- Closes the front of an equipment box, 190 mm wide outside, on an outdoor cart. The bay behind it holds a battery and must stay open to the air.
- Datum: x from the box's middle, z from its underside.
- Side walls: 6 mm thick, with openings for 30 mm tabs at z 45 and 125.
- Floor: 6 mm thick, with 30 mm tabs at x ±40.
- Lid: underside at z = 174, on 2 mm of foam. A wooden bar 18 mm high, with its top at z = 174, takes the lid's screws and is glued to the wall's back.
- In one of the boxes, a radio of 20 x 30 x 24 mm goes in from the front, and its aerial leans out again.
- Splashes must not run in along the bay's floor.
- Four a year.

An open bay with a radio passing through it means a large window, so what's left of the wall has to be laid out round that. It's 6 mm plywood, laser-cut and varnished, 172 mm high and 178 mm wide between the side walls, with two tabs on each side that pass through them. Two notches in the lower edge take the floor's tabs.

The window is 146 x 78 mm with 4 mm corners. It starts at z = 18, which leaves a sill 12 mm above the floor. On each side 16 mm of wood remains to carry the tabs. Above it stand 76 mm, more than the lid's bar needs for its glue.

Rain driven from ahead can still come in. That's the price of an open bay, and the battery's poles need covers of their own.

CAD program (build123d, mm):

```python
"""Front wall, drawn flat: x counts from the box's middle, y up from its underside (the brief's z), and z forward from the wall's back."""

from build123d import *

BOX_W = 190
BOX_H = 180
PLY = 6
LID_GAP = 2
WALL_H = BOX_H - PLY - LID_GAP
TAB, TAB_PLAY = 30, 0.15
END_TABS = (-40, 40)
CORNER_TABS = (45, 125)
WINDOW_W, WINDOW_FROM, WINDOW_TO = 146, 18, 96
PITCH = {3: 0.5, 4: 0.7, 5: 0.8, 6: 1, 8: 1.25, 10: 1.5}
UP = (0, 0, 1)
ON_FLOOR = (Align.CENTER, Align.CENTER, Align.MIN)


def drill(sets):
    """Cuts sets of holes in the piece that is being built. Under a blind thread the core hole goes on for three pitches."""
    for holes in sets:
        with Locations(*[Plane(spot, z_dir=holes.along).location for spot in holes.spots]):
            Cylinder(holes.d / 2, holes.depth, align=ON_FLOOR, mode=Mode.SUBTRACT)
            if holes.kind == "tapped":
                Cylinder((holes.d - PITCH[holes.d]) / 2, holes.depth + 3 * PITCH[holes.d], align=ON_FLOOR, mode=Mode.SUBTRACT)


def tabbed(width, depth, tabs_x=(), tabs_y=()):
    """A panel that fits between walls, with tabs through those at +-x (their y) and at +-y (their x)."""
    with BuildSketch() as flat:
        Rectangle(width, depth)
        for y in tabs_x:
            with Locations((0, y)):
                Rectangle(width + 2 * PLY, TAB - TAB_PLAY)
        for x in tabs_y:
            with Locations((x, 0)):
                Rectangle(TAB - TAB_PLAY, depth + 2 * PLY)
    return flat.sketch


def with_holes(shape, rounds=(), slots=()):
    """A sketch less round holes (x, y, d) and rectangles (x, y, w, h) or (x, y, w, h, corner)."""
    with BuildSketch() as flat:
        add(shape)
        for x, y, d in rounds:
            with Locations((x, y)):
                Circle(d / 2, mode=Mode.SUBTRACT)
        for x, y, w, h, *corner in slots:
            with Locations((x, y)):
                RectangleRounded(w, h, corner[0], mode=Mode.SUBTRACT) if corner else Rectangle(w, h, mode=Mode.SUBTRACT)
    return flat.sketch


INNER_W = BOX_W - 2 * PLY


def end_shape(rounds=(), slots=()):
    blank = Pos(0, WALL_H / 2) * tabbed(INNER_W, WALL_H, [z - WALL_H / 2 for z in CORNER_TABS])
    return with_holes(blank, rounds, [(x, 0, TAB, 2 * PLY) for x in END_TABS] + list(slots))


shape = end_shape(slots=[(0, (WINDOW_FROM + WINDOW_TO) / 2, WINDOW_W, WINDOW_TO - WINDOW_FROM, 4)])
thickness = PLY
holes = ()

with BuildPart() as piece:
    extrude(shape, amount=thickness, dir=UP)
    drill(holes)

result = piece.part
```
